- Ties the lower and upper frame plates of a camera drone together along one side, so that they act as a box.
- The plates are 2 mm thick and their facing sides are 78 mm apart.
- Holes of 3.4 mm for M3 screws lie in one vertical plane. From the rearmost one, the lower plate has them at 0, 84 and 154 mm, the upper plate at 42 and 119 mm.
- Room: 4 mm to each side of that plane, between a power converter and the cover's flange. Two things stand in the plane itself, counted from the rearmost hole: a heat sink on the lower plate, from 20 to 64 mm and 26 mm high, and a leg's socket from 160 mm on.
- Worst load: a parachute opens with 1,800 N on four points of the upper plate. Allow one point's share, 450 N upward, at either upper hole.
- Every gram counts; the aircraft flies all day.
- 60 a year.

Five screw points in one plane, alternating between two plates, suggest a zigzag: each bar then works in tension or compression, and nothing is spent on a web. The first two bars pass over the heat sink with 4.5 mm to spare.

I cut it flat from 6 mm 6061-T6 with a laser. The 6 mm stands across the plane and leaves 1 mm free on each side. Bars are 3.5 mm wide. At an upper point, 450 N splits over two bars of about 81 mm on a rise of 69 mm: 225 x 81 / 69 = 264 N each, or 264 / 21 = 13 MPa. The bars could be thinner for strength, but they also have to keep the box stiff.

Each node is a pad of 8 x 9 mm, flat against its plate. It has an M3 thread 5 mm deep, tapped in a jig from the edge; the tap drill goes 6.5 mm deep and stays inside the pad. Tumbling takes off the laser's burr before anodising.

The part in CadQuery (millimetres):

```python
"""Long brace. x runs forward, with the rearmost hole at -136; y is the height over the lower plate."""

import math
import cadquery as cq

DECK_Z = 78  # underside of the deck
PITCH = {2.5: 0.45, 3: 0.5, 4: 0.7, 5: 0.8, 6: 1}
BRACE_T = 6
BRACE_W = 3.5
BRACE_PAD = (8, 9)
BRACES = {"Long brace": [(-136, 0), (-94, DECK_Z), (-52, 0), (-17, DECK_Z), (18, 0)], "Short brace": [(58, 0), (95, DECK_Z), (132, 0)],
          "Cross brace": [(-96, 0), (-40, DECK_Z), (40, DECK_Z), (96, 0)], "Front brace": [(-66, 0), (0, DECK_Z), (66, 0)]}


def blind_tap(at, z, d, depth):
    """A threaded hole into the brace from its lower or upper end. A blind thread is drilled three pitches deeper."""
    inward = 1 if z else -1  # the normal of XZ points down
    mouth = cq.Workplane("XZ", origin=(at, z, 0))
    thread = mouth.circle(d / 2).extrude(inward * depth)
    drill = mouth.circle((d - PITCH[d]) / 2).extrude(inward * (depth + 3 * PITCH[d]))
    return thread.union(drill)


name = "Long brace"

nodes = [cq.Vector(at, abs(z - BRACE_PAD[1] / 2), 0) for at, z in BRACES[name]]
part = cq.Workplane("XY").pushPoints(nodes).box(*BRACE_PAD, BRACE_T).edges("|Z").fillet(1)

for start, end in zip(nodes, nodes[1:]):
    span = end - start
    middle = (start + end) * 0.5
    angle = math.degrees(math.atan2(span.y, span.x))
    strut = (
        cq.Workplane("XY", origin=(middle.x, middle.y, -BRACE_T / 2))
        .slot2D(span.Length + BRACE_W, BRACE_W, angle)
        .extrude(BRACE_T)
    )
    part = part.union(strut)

for at, z in BRACES[name]:
    part = part.cut(blind_tap(at, z, 3, 5))

result = part
```
